A training glove bends the little finger with an air spring that stands on the finger's back. The layer beneath the spring, over the knuckle and first bone, is to be designed.

Distances run along the finger from the spring's root; sideways from its centre line.

- It carries the spring's 17 N as tension, and should give about a tenth of its length at that pull, since a closing finger's back grows.
- At the root, a fitting is stitched through two holes at -2.5 mm, about 8 mm toward the ring finger and 5 mm outward. The glove's back lies underneath.
- Feet 18 mm wide and 5.6 mm long are stitched on at 16 and 32 mm.
- A third foot, at 48 mm, belongs to the next layer, which starts at 44.3 mm. A 17 mm wide joining tape lies under both layers from 28 mm.
- Near 29 mm it must cover at least 11 mm toward the ring finger and 10 mm outward.
- It touches skin and is worn daily.
- 20,000 a year.

This layer is a flat tendon that also has to be soft. Neoprene faced on both sides with a firm, low-stretch knit can do both. It is 2 mm thick, and must be ordered to stretch 10% along the finger at 17 N on a 19 mm strip, which is 0.9 N per mm of width. Power knit is too soft as a facing: the strip would stretch several times as far. Pull a sample strip before the cloth is ordered.

The strip is 50 mm long. It starts at -6 mm, which leaves 3.5 mm of cloth behind the centres of the root fitting's stitch holes. It ends at 44 mm, 0.3 mm short of the next layer and 1.2 mm before the foot at 48 mm, so the joint falls in a free stretch and no foot straddles it.

It starts 19.5 mm wide: 10.5 mm on the ring finger's side and 9 mm outward. Toward 29 mm it widens to 12 mm on the ring finger's side and 10.5 mm outward, to cover the finger's root. Within 5 mm more it narrows to 19 mm, 0.5 mm more than the feet on each side.

The root is wider on the ring finger's side because the fitting's stitch hole lies farther out there. About 2.7 mm of cloth lies between the hole's centre and the edge. If the strip started at 9 mm on this side too, only about 1.4 mm would be left, and the stitches could tear out.

All edges are straight and the piece lies flat, so a steel-rule die cuts it in one stroke. The cloth must be laid with its stretch along the finger.

CAD program (build123d, mm):

```python
"""Right little knuckle strip."""

import itertools
import math
from collections import namedtuple
from build123d import *

CLOTH = 2  # faced neoprene
PITCH = 16  # from band to band, along the cloth
STAND = 12  # bellows axis above the middle of the cloth
BAND = 5.6
STRIP_W = 19
SEAM_BACK = 4
STRIP_HEEL = -6  # a knuckle strip starts there at the latest, under the collar's front tacks
CURL = 18  # degrees a pitch in a finger that is closed on the ball
THUMB_CURL = 9
OUTLETS = (-21, -7, 7, 21)
BOX_BASE = 11
BOX_X = 13
BOX_Y = -17
TUBE_Y = BOX_Y - BOX_BASE
FAN_Z = 23  # where the four finger tubes fan out
Digit = namedtuple("Digit", "name start spread lean reach collar_roll roll pitches curl joints")
FINGER_JOINTS = (("MCP", 60), ("PIP", 80), ("DIP", 45))  # with their swing from the flat hand
OPEN, CLOSED = (0, 0, CURL), (CURL, CURL, CURL)
DIGITS = [  # curl: right hand, left hand
    Digit("index", (BOX_X + OUTLETS[0], TUBE_Y, FAN_Z), -13, 1, 51.5, -5, 1, (3, 2, 2), (OPEN, CLOSED), FINGER_JOINTS),
    Digit("middle", (BOX_X + OUTLETS[1], TUBE_Y, FAN_Z), -3, 0, 53, 6, 7, (3, 2, 2), (OPEN, CLOSED), FINGER_JOINTS),
    Digit("ring", (BOX_X + OUTLETS[2], TUBE_Y, FAN_Z), 2.5, 3, 50.5, 8, 10, (3, 2, 2), (OPEN, CLOSED), FINGER_JOINTS),
    Digit("little", (BOX_X + OUTLETS[3], TUBE_Y, FAN_Z), 8.5, 17, 50.5, 23, 16, (2, 2, 2), (OPEN, CLOSED), FINGER_JOINTS),
    Digit("thumb", (-36.5, -11.5, 23), -39, 29, 25, -46, -46, (3, 3), ((0, THUMB_CURL), (THUMB_CURL, THUMB_CURL)), (("MCP", 50), ("IP", 60))),
]
FINGERS = DIGITS[:4]
HANDS = ("right", "left")
WEB_TOP, WEB_FALL = 3, 5  # the webs between the fingers end so far before the first section does, and run out over that length
KNUCKLE_EDGES = {  # edges of each knuckle strip, at its root and at the web; one die cuts both hands' strips
    "index": ((-9, 10.5), (-10.5, 14.5)), "middle": ((-10, 9), (-14, 11.2)), "ring": ((-9, 9), (-11.2, 12)), "little": ((-10.5, 9), (-12, 10.5)),
}
KNUCKLE_FROM = 67


def track(runs, s):
    """The frame s along a line of runs (length, degrees turned toward +y), which is straight before and after them."""
    at = Location()
    for long, turn in runs:
        step = min(max(s, 0), long)
        radius = long / math.radians(turn) if turn else 0
        at *= Pos(0, radius, 0) * Rot(-turn * step / long, 0, 0) * Pos(0, -radius, 0) if turn else Pos(0, 0, step)
        s -= step
    return Location(Plane(at * Pos(0, 0, s)))


def runs_of(hand, digit):
    return [(n * PITCH, n * curl) for n, curl in zip(digit.pitches, digit.curl[HANDS.index(hand)])]


def runs_between(runs, start, end, layer=0):
    """What lies of these runs between two places, for a layer of cloth so far toward the palm."""
    ends = itertools.accumulate(long for long, _ in runs)
    parts = [(min(end, s) - max(start, s - long), turn / long) for (long, turn), s in zip(runs, ends) if start < s and s - long < end]
    alike = [(sum(long for long, _ in group), rate) for rate, group in itertools.groupby(parts, lambda part: part[1])]
    return [(long - layer * math.radians(long * rate), long * rate) for long, rate in alike]


def tube_axis(digit):
    return Pos(digit.start) * Rot(0, digit.spread, 0) * Rot(-digit.lean, 0, 0)


def rooted(digit, roll):
    return tube_axis(digit) * Pos(0, 0, digit.reach) * Rot(0, 0, roll) * Pos(0, STAND, 0)


def on_digit(hand, digit, s=0):
    """The frame on a digit's cloth, s from its root."""
    return rooted(digit, digit.roll) * track(runs_of(hand, digit), s)


Pattern = namedtuple("Pattern", "outline runs thick", defaults=(CLOTH,))


def stretches(pattern):
    """From, to and turn of each flat or rolled stretch of a pattern."""
    box = pattern.outline.bounding_box()
    marks, s = [(box.min.X, 0, 0)], 0
    for long, turn in pattern.runs:
        marks.append((s, s + long, turn))
        s += long
    return [(max(a, box.min.X), min(b, box.max.X), turn) for a, b, turn in (*marks, (s, box.max.X, 0)) if min(b, box.max.X) - max(a, box.min.X) > 0.01]


def pattern_of(hand, corners, runs, rounded=()):
    """A pattern from its corners on the right hand; rounded: (number of the corner, radius)."""
    corners = [(u, v if hand == "right" else -v) for u, v in corners]
    with BuildSketch() as outline:
        Polygon(*corners[:: 1 if hand == "right" else -1], align=None)
        for k, radius in rounded:
            fillet(outline.vertices().sort_by_distance(corners[k])[0], radius)
    return Pattern(outline.sketch, runs)


def seam_of(digit):
    """Where a finger's knuckle strip ends, between two feet, or the thumb's tape, under the first foot on the sleeve."""
    return (digit.pitches[0] + 1) * PITCH + (-SEAM_BACK if digit in FINGERS else BAND / 2)


def knuckle_pattern(hand, digit):
    """From the root collar, on the back panel, over the knuckle and the first bone."""
    root, end, half = Plane(on_digit(hand, digit)), seam_of(digit), STRIP_W / 2
    (a, b), (c, d) = KNUCKLE_EDGES[digit.name]
    heel = [(min((KNUCKLE_FROM - root.origin.Z - v * root.x_dir.Z) / root.z_dir.Z, STRIP_HEEL), v) for v in (b, a)]
    web = digit.pitches[0] * PITCH - WEB_TOP
    corners = [*heel, (web, c), (web + WEB_FALL, -half), (end, -half), (end, half), (web + WEB_FALL, half), (web, d)]
    return pattern_of(hand, corners, runs_between(runs_of(hand, digit), 0, end))


pattern = knuckle_pattern("right", FINGERS[3])

parts = []
for start, end, turn in stretches(pattern):  # a rolled stretch is lofted from corner to corner
    marks = sorted({start, end, *(round(v.X, 4) for v in pattern.outline.vertices() if turn and start + 0.05 < v.X < end - 0.05)})
    parts += [(a, b, turn * (b - a) / (end - start)) for a, b in zip(marks, marks[1:])]
with BuildPart() as cloth:
    for start, end, turn in parts:
        if not turn:
            with BuildSketch(Plane(track(pattern.runs, start) * Pos(0, 0, -start) * Location(Plane.ZX))):
                add(pattern.outline)
                with Locations(((start + end) / 2, 0)):
                    Rectangle(end - start, 400, mode=Mode.INTERSECT)
            extrude(amount=pattern.thick / 2, both=True)
            continue
        steps = max(round(abs(turn) / 12), 4)
        for s in (start + (end - start) * k / steps for k in range(steps + 1)):
            inside = min(max(s, start + 1e-4), end - 1e-4)
            ends = [point.Y for edge in pattern.outline.edges() for point in edge.find_intersection_points(Edge.make_line((inside, -200), (inside, 200)))]
            with BuildSketch(Plane(track(pattern.runs, s))):
                with Locations(((min(ends) + max(ends)) / 2, 0)):
                    Rectangle(max(ends) - min(ends), pattern.thick)
        loft()

result = cloth.part
```
